- Turns the wheel that swings a prosthetic thumb across the palm, and keeps the thumb in place when the motor is off.
- Wheel: brass, 36 teeth, module 0.5, right-hand, 4.5 mm wide, centres 12.03 mm.
- Datum: the point on the worm's axis opposite the wheel's axis.
- Motor side: a bush of bore 4 mm; its flange, 6.6 mm across, faces the wheel at 4.8 mm.
- Other side: a bush of bore 3 mm, 1.6 mm long, with its inner face at 8.6 mm. The worm is put in from this side, through a bore of 7.4 mm.
- The motor's shaft is 2 mm thick with a flat 0.5 mm from its centre. It ends 4.5 mm from the datum. Its bearings must not take the worm's thrust.
- Torque: 64 mN m. Thrust: 100 N either way, where a clutch in the wheel slips.
- Greased; 10 a year.

The motor's bearings must stay free of thrust, so the worm runs in its own two bushes and takes nothing but torque from the shaft. A socket in its end, 2.1 mm wide with a flat, slips over the 2 mm shaft with 0.1 mm of play and grips it over 2.9 mm.

That socket needs metal round it, so this journal is 3.96 mm thick and keeps a wall of 0.9 mm. The other is 2.96 mm. Each has a shoulder beside it that meets its bush with 0.05 mm of play, so the 100 N can go either way.

The thread has one start on a 6 mm pitch diameter. Its lead angle of 4.8° lets friction hold the thumb. At 7 mm outside, it passes the bore.

For wear against brass I use 420 steel, turned in one chucking. The socket is drilled and broached while the steel is soft; then the worm is hardened, ground and polished.

The part in CadQuery (millimetres):

```python
"""Swing worm."""

import math
import cadquery as cq

RUN = 0.04
END_PLAY = 0.05
LEAD_IN = 0.3
MODULE = 0.5
PRESSURE_ANGLE = 20
WORM_PD = 6
LEAD_ANGLE = math.degrees(math.asin(MODULE / WORM_PD))  # 4.8 degrees: the worm locks itself
AXIAL_MODULE = MODULE / math.cos(math.radians(LEAD_ANGLE))
WORM_D, WORM_ROOT, WORM_PITCH = WORM_PD + 2 * MODULE, WORM_PD - 2.5 * MODULE, math.pi * AXIAL_MODULE
WORM_GROOVE = 0.33  # its width at the root
SHAFT_D = 2
SHAFT_FLAT = 0.5
BUSH_L = 1.6
JOURNAL_D = 3
WORM_TAPER = 1.2
WORM_NECK = 4.6
SWING_X = -17
SWING_BUSH_SEAT, SWING_WALL = -25.6, (-11.7, -9.3)
SWING_BUSH, SWING_JOURNAL_D = (5.5, 2.4, 6.6, 0.5), 4  # at the motor end: diameter, length, flange diameter and thickness
SWING_THREAD = (-2.15, 4.4)
SWING_SHOULDER_D = 5.6
SWING_WORM_START, SWING_WORM_SOCKET, SWING_WORM_PILOT, SHAFT_PLAY = -7.4, 3.1, (1.5, 4), 0.1  # the motor's shaft floats in a socket with a flat, and gives only torque


def solid_of(outside):
    """Revolves an outside line that runs from one end face to the other."""
    profile = [(0, outside[0][1]), *outside, (0, outside[-1][1])]
    return cq.Workplane("XZ").polyline(profile).close().revolve(360, (0, 0, 0), (0, 1, 0))


def cut_worm(shaft, z0, z1):
    """Cuts the right-hand groove from a shaft along z; it passes z = 0 on the -y side."""
    depth = (WORM_D - WORM_ROOT) / 2 + 0.15
    mouth = WORM_GROOVE / 2 + depth * math.tan(math.radians(PRESSURE_ANGLE))
    one_turn = (
        cq.Workplane("XZ")
        .polyline([
            (WORM_ROOT / 2, -WORM_GROOVE / 2),
            (WORM_ROOT / 2 + depth, -mouth),
            (WORM_ROOT / 2 + depth, mouth),
            (WORM_ROOT / 2, WORM_GROOVE / 2),
        ])
        .close()
        .sweep(cq.Wire.makeHelix(WORM_PITCH, WORM_PITCH, WORM_PD / 2), isFrenet=True)
    )
    for k in range(math.floor(z0 / WORM_PITCH - 0.7), math.ceil(z1 / WORM_PITCH + 0.2)):
        shaft = shaft.cut(one_turn.translate((0, 0, (k + 0.25) * WORM_PITCH)))
    return shaft


def swing_worm_outside():
    """From the thumb side: a journal and its shoulder, the thread, its relief, and the shoulder and journal at the motor end."""
    (z0, z1), neck, main, hub = SWING_THREAD, WORM_NECK / 2, (JOURNAL_D - RUN) / 2, (SWING_JOURNAL_D - RUN) / 2
    shoulder, face = SWING_X - SWING_BUSH_SEAT - END_PLAY, SWING_X - SWING_WALL[0] + SWING_BUSH[3] + END_PLAY
    tip, collar = shoulder + BUSH_L + 1, face + SWING_BUSH[3]
    return [(main - LEAD_IN, tip), (main, tip - LEAD_IN), (main, shoulder), (neck, shoulder), (neck, z1), (WORM_D / 2, z1 - WORM_TAPER), (WORM_D / 2, z0), (neck, z0), (neck, collar),
            (SWING_SHOULDER_D / 2, collar), (SWING_SHOULDER_D / 2, face), (hub, face), (hub, SWING_WORM_START + LEAD_IN), (hub - LEAD_IN, SWING_WORM_START)]


def flatted(plane, d, flat):
    """A bore with a flat on +x."""
    half = math.sqrt((d / 2) ** 2 - flat ** 2)
    return plane.moveTo(flat, -half).threePointArc((-d / 2, 0), (flat, half)).close()


SWING_PILOT_X = (SHAFT_FLAT - SHAFT_D / 2) / 2


def make_swing_worm():
    """Along z from the motor toward the thumb side; z = 0 lies opposite the wheel's axis."""
    worm = cut_worm(solid_of(swing_worm_outside()), *SWING_THREAD)
    worm = worm.union(solid_of(swing_worm_outside()[-5:]))

    end = cq.Workplane("XY", origin=(0, 0, SWING_WORM_START))
    socket = flatted(end, SHAFT_D + SHAFT_PLAY, SHAFT_FLAT + SHAFT_PLAY / 2).extrude(SWING_WORM_SOCKET)
    pilot_d, pilot_depth = SWING_WORM_PILOT
    pilot = (
        cq.Workplane("XY", origin=(SWING_PILOT_X, 0, SWING_WORM_START))
        .circle(pilot_d / 2)
        .extrude(pilot_depth)
    )
    return worm.cut(socket).cut(pilot)


result = make_swing_worm()
```
